- Job: hold a bundle of hydraulic hoses in a fabric sleeve, 58 mm across, on a support. The sleeve must be able to slide lengthwise and must not be squeezed or cut.
- Base: a flat plate, 120 mm along the hose and 110 mm across it, with four M6 threads at ±42 mm along and ±45 mm across from its middle. The sleeve lies on it.
- Pull of the hose: up to 190 N in any direction.
- Must open with a spanner so that a hose can be changed.
- Spray and grit.
- 60 a year.

The sleeve has to be caged, not gripped. I bend a hat-shaped strap from 2 mm stainless 304, with an opening 59 mm wide and 59 mm high above the base. The 58 mm sleeve keeps 1 mm of play and can slide as the hose moves.

It is 120 mm long, the full length of the base, which spreads the load on the hoses. The four bends have a 4 mm inside radius.

The sleeve slides over the edges at the strap's two ends under a pull of up to 190 N, and would chafe and cut on square ones. So the inner edge at both ends, up the sides and across the top, is rounded to 1 mm, half the sheet's thickness, and polished smooth. This is done on the flat blank, so the rounding runs on under the feet, where it does no harm. The sleeve slides over the upper edges at the base's two ends as well, and I ask the base's designer to round and polish those to 1 mm too.

The feet reach to 55 mm each side, with 6.6 mm holes over the base's threads. The flat of each foot starts at 35.5 mm, so an M6 hexagon head at 45 mm sits clear of the bend. A straight lift of 190 N puts at most about 120 N on each of the four screws, with the feet prying on their outer edges; thin sheet is enough, and it bends easily on a brake.

The model, in CadQuery:

```python
"""Clamp strap."""

import cadquery as cq


def grid(xs, ys):
    return [(x, y) for x in xs for y in ys]


def both(value, middle=0):
    return (middle - value, middle + value)


CLEAR = {3: 3.4, 4: 4.5, 5: 5.5, 6: 6.6, 8: 9, 10: 11, 12: 13.5, 16: 17.5, 20: 22, 30: 33}
BEND = 2  # inside bend radius, in thicknesses
SLEEVED_HOSE = 58
CLAMP_LONG = 120
CLAMP_HALF = 55
CLAMP_SCREWS = grid(both(42), both(45))
CLAMP_STRAP_T = 2
CLAMP_EDGE = 1  # radius of the inner edge at both ends, polished, so that the sleeve isn't cut

half = SLEEVED_HOSE / 2 + 0.5
t = CLAMP_STRAP_T
r = BEND * t  # inside of a bend
R = r + t  # outside of a bend

strap = (
    cq.Workplane("YZ")
    # under the feet and round the hose
    .moveTo(-CLAMP_HALF, 0)
    .hLineTo(-half - R)
    .tangentArcPoint((R, R))
    .vLineTo(2 * half - r)
    .tangentArcPoint((r, r))
    .hLineTo(half - r)
    .tangentArcPoint((r, -r))
    .vLineTo(R)
    .tangentArcPoint((R, -R))
    .hLineTo(CLAMP_HALF)
    # back over the outside
    .vLineTo(t)
    .hLineTo(half + t + r)
    .tangentArcPoint((-r, r))
    .vLineTo(2 * half + t - R)
    .tangentArcPoint((-R, R))
    .hLineTo(-half - t + R)
    .tangentArcPoint((-R, -R))
    .vLineTo(t + r)
    .tangentArcPoint((-r, -r))
    .hLineTo(-CLAMP_HALF)
    .close()
    .extrude(CLAMP_LONG / 2, both=True)
)

screws = cq.Workplane("XY").pushPoints(CLAMP_SCREWS).circle(CLEAR[6] / 2).extrude(CLAMP_STRAP_T)
strap = strap.cut(screws)

# from under the top it runs on round the bends, down the sides and under the feet
result = strap.edges("|Y").edges(">>Z[-2]").fillet(CLAMP_EDGE)
```
